Please design the hub that joins a robot's flipper to its shaft. The datum is the inner face of the flipper plate, with outward positive.

The plate is 6 mm thick, with a 28 mm bore and four countersunk M5 × 16 screws on a 42 mm circle. The shaft is 20 mm across. Its key, 6 × 6 × 25 mm, stands 2.5 mm proud, with its middle at -15.5 mm, and lies midway between two of the plate's screws. The hub also spaces the shaft's parts: a bush's flange ends at -39 mm, and the inner ring of a 6904 bearing begins at +8.5 mm. Allow about 0.2 mm of play.

Around it turns a pulley with a 76 mm bore. Inside that, screw heads come in to 55 mm across as far out as -35.7 mm.

A slip clutch limits the torque to 70 N m, all of which may reach one flipper. Outdoors, wet. Yearly need: 20.

The hub has three jobs along one axis: take the key, carry the plate and fill the space between bush and bearing. That makes it a turned piece 47.3 mm long, from -38.8 to +8.5 mm.

Inside the pulley it is a 32 mm neck, well clear of the screw heads. Then comes a flange 52 mm across and 10 mm thick, tapped right through, so the M5 × 16 screws use its full depth behind the 6 mm plate. A 27.96 mm pilot centres the plate and runs on to the bearing.

At 70 N m the key pushes with 7,000 N on 19 × 2.5 mm of straight flank, about 147 MPa. That calls for 7075, which yields near 500. The keyway is broached through the full length so that the hub slides on over the key. It leaves only 0.8 mm of wall at its corners in the pilot, but the torque has left through the flange by then. A 2 mm radius eases the step from neck to flange.

The part in build123d (millimetres):

```python
"""Flipper hub."""

import math
from functools import cache
from build123d import *

KEY = 6
KEY_HUB = 2.8
LEAD = 0.5  # lead-in chamfer
SLIP = 0.04
BELT_W = 35
BELT_IN = 173
PLATE_T = 6
BELT_MID = BELT_IN + BELT_W / 2
PLATE_IN = BELT_MID - PLATE_T / 2
SHAFT_D = 20
HUB_PCD, HUB_FLANGE, HUB_PILOT, HUB_IN, HUB_END = 42, (52, 10), 28, 148.7, 196


def corners(points):
    """A closed outline as (point, arc middle or None) pairs. A third number chamfers that corner, or rounds it if negative."""
    out = []
    for before, here, after in zip(points[-1:] + points[:-1], points, points[1:] + points[:1]):
        size, p = here[2] if len(here) > 2 else 0, Vector(here[:2])
        if not size:
            out.append((p, None))
            continue
        a, b = (Vector(before[:2]) - p).normalized(), (Vector(after[:2]) - p).normalized()
        half = math.radians(a.get_angle(b)) / 2
        back = size if size > 0 else -size / math.tan(half)
        middle = None if size > 0 else p + (a + b).normalized() * (-size / math.sin(half) + size)
        out += [(p + a * back, None), (p + b * back, middle)]
    return out


def outline(points):
    ends = corners(list(points))
    edges = [Edge.make_three_point_arc(a, mid, b) if mid else Edge.make_line(a, b) for (a, _), (b, mid) in zip(ends[-1:] + ends[:-1], ends) if (a - b).length > 1e-6]
    face = Face(Wire(edges))
    return face if face.normal_at().Z > 0 else -face


def half_section(points):
    """(radius, z) points as a face to revolve about Z."""
    return Plane.XZ * outline(points)


def spun(points):
    return Solid.revolve(half_section(points), 360, Axis.Z)


def face_at(origin, normal=(0, 0, 1), x=None):
    return Location(Plane(origin, x_dir=x, z_dir=normal))


def spots(points, z=0, way=1):
    return [face_at((x, y, z), (0, 0, way), (1, 0, 0)) for x, y in points]


def ring(diameter, count, start=0):
    return [(diameter / 2 * math.cos(a), diameter / 2 * math.sin(a)) for a in (math.radians(start + 360 * k / count) for k in range(count))]


def cut(tool, places):
    add([place * tool for place in places], mode=Mode.SUBTRACT)


def hole(d, depth, point=False):
    """Cutters stand on the face that they enter and point to -z."""
    return spun([(0, 0), (d / 2, 0), (d / 2, -depth), (0, -depth - 0.3 * d * point)])


def keyway(d, z0, z1, width=KEY, depth=KEY_HUB):
    """A hub's broached keyway, toward +Y."""
    return Solid.make_box(width, d / 2 + depth, z1 - z0, Plane((-width / 2, 0, z0)))


HUB_SPAN = (HUB_IN - PLATE_IN, HUB_END - PLATE_IN)
FLIPPER_HUB = [(SHAFT_D / 2, HUB_SPAN[0], LEAD), (16, HUB_SPAN[0], LEAD), (16, -HUB_FLANGE[1], -2), (HUB_FLANGE[0] / 2, -HUB_FLANGE[1], LEAD), (HUB_FLANGE[0] / 2, 0, LEAD), (HUB_PILOT / 2 - SLIP / 2, 0),
               (HUB_PILOT / 2 - SLIP / 2, HUB_SPAN[1], LEAD), (SHAFT_D / 2, HUB_SPAN[1], LEAD)]


@cache
def make_flipper_hub():
    """Keyed to the flipper shaft, inside the flipper pulley. The flipper plate lies on z = 0."""
    with BuildPart() as hub:
        revolve(half_section(FLIPPER_HUB), Axis.Z)
        cut(hole(5, HUB_FLANGE[1]), spots(ring(HUB_PCD, 4, 45)))
        add(Rot(0, 0, -90) * keyway(SHAFT_D, *HUB_SPAN), mode=Mode.SUBTRACT)
    return hub.part


result = make_flipper_hub()
```
